Where a servo motor's 6.5 mm encoder lead leaves its cover, this part keeps coolant out. The datum is the face on which a clamp plate lies. Below it is a round seat, 10 mm wide and 3.5 mm deep at its wall, whose floor falls a further 31° toward the lead; a flared metal ferrule, 0.4 mm thick, covers that floor and takes the pull. Above the datum the plate is 2.5 mm thick with an 8.2 mm hole round the lead. The plate is thin plastic on two M2 screws and must not be bent by this part. Each motor has one, 50,000 a year.

Sealing without loading the clamp means squeezing on the radius only, and leaving the squeezed rubber room to go. The bush is moulded in NBR, which stands up to oil and coolant.

Its foot is 10.5 mm wide for a 10 mm seat, so the wall of 2 mm is pressed to 1.75 mm onto the lead, an eighth. The underside follows the 31° cone of the ferrule, and the shoulder ends 1 mm below the plate's seat, with the 8.2 mm neck carried down to it. A shoulder level with the plate's seat would load the plate: rubber keeps its volume, and a foot of 187 mm³ would go into a space of 163 mm³, so 24 mm³ would push up on the plate. The lower shoulder takes 34 mm³ off the foot, and the 153 mm³ that are left have room in the 163 mm³. The plate carries nothing until a pull on the lead lifts ferrule and bush, by less than 1 mm, against it.

Above the shoulder an 8.2 mm neck fills the plate's hole and stands 0.8 mm out of it, with a rounded edge, so the lead bends over rubber and not over the hole's rim. The bore equals the lead's 6.5 mm, so it slides on easily and grips only once it is in its seat.

The part in CadQuery (millimetres):

```python
"""Encoder bush. Drawn free: its seat squeezes its foot onto the lead, and the clamp keeps it from rising out."""

import math
import cadquery as cq

CLAMP_T = 2.5
GLAND_NECK, GLAND_PROUD = 8.2, 0.8
GLAND_D = 10
GLAND_DEPTH = 3.5
GLAND_CONE = 31  # degrees: the slope of the seat's floor, which the underside follows
GLAND_GRIP = 0.25  # the seat squeezes the bush so much on the radius
GLAND_ROOM = 1  # from the shoulder up to the clamp: the squeezed rubber rises into it
FERRULE_T = 0.4
SIGNAL_D = 6.5


def lean(depth, angle):
    return depth * math.tan(math.radians(angle))


def half_section(points):
    """A closed (radius, z) outline, to be revolved about z."""
    return cq.Workplane("XZ").polyline(points).close()


def flare(radius, lift=0):
    """(radius, z) on the cone of the gland's seat, or so far over it."""
    return radius, lift - GLAND_DEPTH - lean(GLAND_D / 2 - radius, GLAND_CONE)


foot, top = GLAND_D / 2 + GLAND_GRIP, CLAMP_T + GLAND_PROUD
bush = (
    half_section([flare(SIGNAL_D / 2, FERRULE_T), flare(foot, FERRULE_T), (foot, -GLAND_ROOM), (GLAND_NECK / 2, -GLAND_ROOM),
                  (GLAND_NECK / 2, top), (SIGNAL_D / 2, top)])
    .revolve(360, (0, 0, 0), (0, 1, 0))
    .faces(">Z")
    .edges(cq.selectors.RadiusNthSelector(-1))
    .fillet(0.5)
)

result = bush
```
